The lower ring of a helicopter swashplate slides and tilts but must never turn. A 4 mm steel pin sticks out of it radially; your part holds that pin sideways and leaves it free up and down.

Origin: the mast's axis at the top of its bearing tower, y toward the pin, z up along the mast. The pin's end is at y = 60. Its centre travels between z = 19 and z = 50. The part stands on a deck whose top is at z = 4, with two 4.5 mm holes at x = ±7.5, y = 58. A 14 mm post that steadies the body shell butts against the outer side at y = 62, z = 11.5, and has an M4 thread in its end. The ring itself reaches out to y = 43.

Bearing drag puts only 2 N on the pin; design for 50 N from jolts, and the same from the post. Outdoors, with vibration. 80 needed per year.

A slotted upright plate does the whole job. I mill it from 8 mm 6061, standing from y = 54 to 62, so the pin is engaged over about 6 mm and doesn't reach the post.

The slot is 4.2 mm wide, 0.2 more than the pin. It is open at the top, so the ring can be lowered in, and runs from z = 57 down to 16. At its lowest the pin's underside is at 17, about 1 mm clear of the floor.

At 24 mm width each prong is 9.9 mm wide. With 50 N at the pin's highest point, 34 mm above the slot's floor, one prong sees 1.7 N m, or 13 MPa.

Two M4 threads, 10 mm deep, in the foot match the deck's holes. Between them, under the slot, a 4.5 mm cross hole lets a screw through into the post.

The model, in FreeCAD:

```python
"""Swash guide."""

import FreeCAD as App
import Part
from FreeCAD import Vector

PLATE_T = 8
DECK_T = 4
GUIDE_R, GUIDE_W, GUIDE_H, GUIDE_SLOT, GUIDE_PIN = 54, 24, 53, 41, 4
Y = Vector(0, 1, 0)
Z = Vector(0, 0, 1)
PITCH = {2.5: 0.45, 3: 0.5, 4: 0.7, 5: 0.8, 6: 1, 8: 1.25, 10: 1.5, 16: 2}  # ISO 261
CLEARANCE = {2.5: 2.9, 3: 3.4, 4: 4.5, 5: 5.5, 6: 6.6, 8: 9, 10: 11}  # ISO 273


def drilled(at, along, d, depth):
    return Vector(*at), along, d, depth, "drill", d, depth


def passing(at, along, m, depth):
    return drilled(at, along, CLEARANCE[m], depth)


def tapped(at, along, m, depth):
    return Vector(*at), along, m, depth, "tap", round(m - PITCH[m] + 0.01, 1), depth + 2.5 * PITCH[m]


def drill(part, holes):
    """Cuts holes into the part: the thread or reamed length, the pilot and its point."""
    for at, along, d, depth, kind, pilot, pilot_depth in holes:
        part = part.cut(Part.makeCylinder(d / 2, depth, at, along))
        if kind != "drill":
            part = part.cut(Part.makeCylinder(pilot / 2, pilot_depth, at, along))
            part = part.cut(Part.makeCone(pilot / 2, 0, 0.3 * pilot, at + along * pilot_depth, along))
    return part


GUIDE_HOLES = [tapped((x, GUIDE_R + PLATE_T / 2, DECK_T), Z, 4, 10) for x in (-7.5, 7.5)]
GUIDE_POST_HOLES = [passing((0, GUIDE_R, DECK_T + 7.5), Y, 4, PLATE_T)]


def make_swash_guide():
    guide = Part.makeBox(GUIDE_W, PLATE_T, GUIDE_H, Vector(-GUIDE_W / 2, GUIDE_R, DECK_T))
    corners = [e for e in guide.Edges if e.BoundBox.YLength > PLATE_T / 2]
    guide = guide.makeFillet(1.5, corners)

    # slot for the pin, open at the top
    r = (GUIDE_PIN + 0.2) / 2
    top = DECK_T + GUIDE_H + 1
    bottom = DECK_T + GUIDE_H - GUIDE_SLOT
    a = Vector(-r, GUIDE_R, top)
    b = Vector(-r, GUIDE_R, bottom + r)
    c = Vector(r, GUIDE_R, bottom + r)
    d = Vector(r, GUIDE_R, top)
    slot = Part.Wire([
        Part.LineSegment(a, b).toShape(),
        Part.Arc(b, Vector(0, GUIDE_R, bottom), c).toShape(),
        Part.LineSegment(c, d).toShape(),
        Part.LineSegment(d, a).toShape(),
    ])
    guide = guide.cut(Part.Face(slot).extrude(Y * PLATE_T))

    return drill(guide, GUIDE_HOLES + GUIDE_POST_HOLES).removeSplitter()


result = make_swash_guide()
Part.show(result)
```
